Under a drone's hub plate hangs a 4 kg battery, 190 × 152 × 100 mm, and one of these stands at each of its four sides to keep it in place; 1,000 a year. Taking the plate's underside as zero height and the face toward the pack as the datum, the plate has M3 holes 12 mm behind that face and 45 mm either side of the middle, the pack's top lies 12 mm down, and two straps, 20 × 1.5 mm, pass above the pack 45 mm either side of the middle and hang on the front and rear pieces. A hard landing puts 120 N on those two together, and hands reach past the edges at every battery change.

An angle does both jobs: a flange against the plate and a web that stops the pack. I cut it by laser from 1.5 mm 5052-H32, which bends without cracking, and fold it once with a 1.5 mm inside radius.

The web hangs 25 mm down, so it overlaps the pack by 13 mm. Two 24 × 3 mm slots take the straps above the pack. Their upper edges lie 4.7 mm below the bend, so the fold doesn't distort them.

Each strap end brings 30 N, 12 mm from its screw: 0.36 N m. On about 30 mm of flange that is 32 MPa, which is low for this sheet. The screw holes sit on the straps' lines to keep that path short. Free corners are rounded 3 mm for hands and for the pack's wrapping. That isn't enough: left square, the laser-cut edges could still cut a hand, the wrapping or a strap that bends over its slot. So before the sheet is folded, every edge, the slots' too, is broken 0.3 mm on both faces. One shape serves all four sides, so two pieces have slots that stay empty.

The part in CadQuery (millimetres):

```python
"""Battery fence. Its flange lies under the plate at z = 0 and points away from the pack, which it faces at y = 0."""

import cadquery as cq

CLEAR_M3 = 3.4
FENCE_L, FENCE_H, FENCE_FLANGE, FENCE_T, FENCE_BEND, FENCE_CORNER, FENCE_SCREW = 126, 25, 18, 1.5, 1.5, 3, 12
STRAP_X = 45
STRAP_SLOT = (24, 3)
STRAP_SLOT_Z = -9.5
FENCE_EDGE = 0.3  # every cut edge is broken on both faces, for hands, wrapping and straps

bend_end = FENCE_BEND + FENCE_T

fence = (
    cq.Workplane("YZ", origin=(-FENCE_L / 2, 0, 0))
    .moveTo(0, -FENCE_H)
    .lineTo(FENCE_T, -FENCE_H)
    .lineTo(FENCE_T, -bend_end)
    .tangentArcPoint((bend_end, -FENCE_T), relative=False)
    .lineTo(FENCE_FLANGE, -FENCE_T)
    .lineTo(FENCE_FLANGE, 0)
    .lineTo(bend_end, 0)
    .tangentArcPoint((0, -bend_end), relative=False)
    .close()
    .extrude(FENCE_L)
    .edges("(|Y and <Z) or (|Z and >Y)")
    .fillet(FENCE_CORNER)
)
fence = (
    fence.copyWorkplane(cq.Workplane("XZ"))
    .pushPoints([(-STRAP_X, STRAP_SLOT_Z), (STRAP_X, STRAP_SLOT_Z)])
    .slot2D(*STRAP_SLOT)
    .cutThruAll()
)
fence = (
    fence.copyWorkplane(cq.Workplane("XY"))
    .pushPoints([(-STRAP_X, FENCE_SCREW), (STRAP_X, FENCE_SCREW)])
    .hole(CLEAR_M3)
)
# all edges but the short ones through the sheet and the long ones beside the bend
fence = fence.edges().filter(lambda e: 1.01 * FENCE_T < e.Length() < 0.99 * FENCE_L).chamfer(FENCE_EDGE)

result = fence
```
